At the tail of a small racing car that serves as a watch stand, a wing bridges the two side walls and carries the tail lamp. The walls are 5 mm thick with inner faces 30 mm apart; each has a slot in its rear edge, 4.5 mm deep and 5.55 mm high, square to that edge, so that the wing rises 18° to the rear. The lamp is a bar 16 mm wide, 2.5 mm deep and 5 mm thick, and must end flush with the wing's rear edge and both faces. People will press on the rear edge with a finger, 50 N down, while they hold the car. We need 300 a year, for use indoors.

Slots of 5.55 mm suit 5 mm sheet, and so does the lamp, so the wing is a flat plate of laser-cut acrylic. It tapers slightly over 7 mm, then sharply to 20 mm wide at 9.5 mm behind the walls.

A tab 4.5 mm wide runs forward into each slot. A finger at one end of the rear edge puts 39.5 N on the nearer tab. That gives 39.5 × 9.5 = 375 N·mm on 4.5 × 5²/6 = 18.8 mm³, or 20 MPa. Acrylic breaks near 70 MPa.

The lamp's notch is 16.3 mm wide and 2.5 mm deep, which leaves 7 mm of plate ahead of it. In the middle of the span that strip sees 50 × 30/4 = 375 N·mm on 29 mm³, or 13 MPa.

Wing and lamp are cemented face down on a bench, which sets that face flush. Sheet of 5 mm may measure 4.75 to 5.25 mm, so the other face can step by up to 0.5 mm: wing and lamp must be cut from sheets that measure alike, or the proud one rubbed down. The tabs' corners are chamfered in plan only, which gives no lead in the height of the slots; the play there, 0.3 mm on the thickest sheet, lets them in. Their cement is to be tested.

The part in CadQuery (millimetres):

```python
"""Spoiler."""

import cadquery as cq

thick = 5
tab_play, tab_short = 0.3, 0.5  # the notch is this much wider than the lamp; a tab ends short of the wall's outer face
tab_lead = 0.5
well_w = 30
body_w = well_w + 2 * thick
spoiler_l, spoiler_side_l, spoiler_corner_w, spoiler_end_w = 9.5, 7, 39, 20
spoiler_corner_r, spoiler_tab_l = 0.8, 4.5
tail_lamp_w, tail_lamp_l = 16, 2.5

half = [(body_w / 2, 0), (spoiler_corner_w / 2, -spoiler_side_l), (spoiler_end_w / 2, -spoiler_l)]
plan = (
    cq.Workplane("XY")
    .polyline([(-x, y) for x, y in half] + half[::-1])
    .close()
    .extrude(thick)
    .edges("|Z")
    .filter(lambda e: abs(e.Center().y + spoiler_side_l) < 0.01)
    .fillet(spoiler_corner_r)
)

# tabs with a lead-in at both ends
tabs = (
    cq.Workplane("XY")
    .rarray(well_w + thick - tab_short, 1, 2, 1)
    .rect(thick - tab_short, 2 * spoiler_tab_l)
    .extrude(thick)
    .edges("|Z")
    .chamfer(tab_lead)
)

notch = cq.Workplane("XY", origin=(0, -spoiler_l, 0)).box(
    tail_lamp_w + tab_play, tail_lamp_l, thick, centered=(True, False, False)
)

result = plan.union(tabs).cut(notch)
```
